A drone reads its height from a small air-pressure sensor on the main board. Wind from the rotors through the body's vents, and daylight through the gaps, both upset it. We need a cover that keeps these off and still lets the pressure through.

- The sensor stands in a window of 5 x 4 mm, in the middle of a foam collar 11 x 10 mm with 1.5 mm corners.
- The collar is 2 mm high, and its upper face is adhesive.
- The top shell's roof is 3.7 mm above that face. The cover mustn't be pressed by it.

It carries no load. One per craft, 100,000 a year, placed by hand.

Pressure has to pass but moving air must not, so the cover is open-cell foam. Air seeps through it slowly, which evens out gusts, and the cells block direct light.

It carries no tape of its own. A film of adhesive across the window would seal the sensor, and the collar's upper face already holds the foam round the edge.

The outline repeats the collar's, 11 x 10 mm with 1.5 mm corners. That gives 3 mm of grip on every side of the window, and a worker can line the two up by eye.

At 2 mm thick it leaves about 1.7 mm under the shell's roof, so closing the shell doesn't squeeze the cells shut. A plain outline in sheet foam is die-cut.

CAD program (FreeCAD, mm):

```python
"""Barometer foam."""

import FreeCAD as App
import Part
from FreeCAD import Vector

PAD_CORNER = 1.5
BARO_PAD = (11, 10, 2)

w, h, thickness = BARO_PAD
part = Part.makeBox(w, h, thickness, Vector(-w / 2, -h / 2, 0))
corners = [e for e in part.Edges if abs(e.CenterOfMass.z - thickness / 2) < 1e-6]
part = part.makeFillet(PAD_CORNER, corners)

result = part
Part.show(result)
```
